The box for 230 V connections on top of a vacuum pump's motor is open upward and needs a removable cover that keeps bench splashes out to IP54, in rooms of 5 to 40 °C. Its rim measures 116 × 78 mm with 5 mm corner radii and carries a foam seal that pushes up all round; four 3.5 mm screws at (±53, ±34) mm from the centre pull the cover onto stops that fix its seating face. Switch, gland nuts and earth screw inside the box stay at least 4.5 mm below that face, the box's inner walls stand 36.5 mm from the long centre line, the columns that take the screws begin 49 mm from the short one, and yearly demand is 1,500.

Foam lifts the cover all along its edge, while the screws hold it only at the corners, 106 mm apart on the long sides. A plain plate could bow there and leak. Two ribs, 93 mm long, run just inside the long edges and reach 4 mm below the seating face, short of the parts in the box. They are 1.6 mm thick against a 2.5 mm wall, which limits sink marks on top.

The top faces up, so it is crowned by 2 mm and a splash doesn't stand in the middle. The hollow underneath follows the crown, which keeps the wall even at 2.5 mm.

At each corner the top is cut away to a seat 2 mm thick, open to the outside, so water drains off round the screw head. The holes are 3.9 mm for the 3.5 mm screws.

PC-ABS of V0 grade is flame retardant, as a cover over mains joints should be. Injection moulding gives ribs, crown and seats in one shot.

CAD program (CadQuery, mm):

```python
"""Terminal lid."""

from math import hypot
import cadquery as cq

SIDES = (-1, 1)
DRAFT = 1
BOX_L = 116
BOX_W = 78
BOX_R = 5
WALL = 2.5
LID_H, LID_SEAT, LID_CROWN = 4.5, 2, 2
POSTS = [(s * (BOX_L / 2 - BOX_R), t * (BOX_W / 2 - BOX_R)) for s in SIDES for t in SIDES]
LID_RIB_L, LID_RIB_H, LID_RIB_V = 93, 8, 32.5


def box_room(margin, post):
    """The outline of the lid's hollow: margin in from the edge, and post away from each corner screw."""
    u, v, notch_u, notch_v = BOX_L / 2 - margin, BOX_W / 2 - margin, BOX_L / 2 - BOX_R - post, BOX_W / 2 - BOX_R - post
    points = [
        (u, -notch_v), (u, notch_v), (notch_u, notch_v), (notch_u, v),
        (-notch_u, v), (-notch_u, notch_v), (-u, notch_v), (-u, -notch_v),
        (-notch_u, -notch_v), (-notch_u, -v), (notch_u, -v), (notch_u, -notch_v),
    ]
    return cq.Sketch().polygon(points + points[:1]).vertices().fillet(2)


def crowned(outline, top, crown):
    radius = hypot(BOX_L / 2, BOX_W / 2) ** 2 / (2 * crown) - LID_H + top
    ball = (
        cq.Workplane("XY")
        .sphere(radius)
        .rotate((0, 0, 0), (1, 0, 0), 90)
        .translate((0, 0, top + crown - radius))
    )
    return cq.Workplane("XY").placeSketch(outline).extrude(top + crown, taper=2).intersect(ball)


def lid_hollow(crown):
    return crowned(box_room(WALL, 7), LID_H - WALL, crown)


def lid_outline():
    return cq.Sketch().rect(BOX_L, BOX_W).vertices().fillet(BOX_R)


crown = LID_CROWN

lid = crowned(lid_outline(), LID_H, crown).faces(">Z").edges().fillet(1.5)
lid = lid.cut(lid_hollow(crown))

# ribs keep it flat on its gasket
ribs = (
    cq.Workplane(cq.Plane(origin=(0, 0, LID_H - 0.5), xDir=(1, 0, 0), normal=(0, 0, -1)))
    .pushPoints([(0, -LID_RIB_V), (0, LID_RIB_V)])
    .slot2D(LID_RIB_L, 1.6)
    .extrude(LID_RIB_H, taper=DRAFT)
)
lid = lid.union(ribs)

# the screws lie in open corners
corner = (
    cq.Workplane("XY")
    .placeSketch(cq.Sketch().rect(14, 14).vertices().fillet(4))
    .extrude(LID_H + crown, taper=-3)
)
for u, v in POSTS:
    lid = lid.cut(corner.translate((u + (3 if u > 0 else -3), v + (3 if v > 0 else -3), LID_SEAT)))

lid = lid.cut(cq.Workplane("XY").pushPoints(POSTS).circle(3.9 / 2).extrude(LID_H + crown, both=True))

result = lid
```
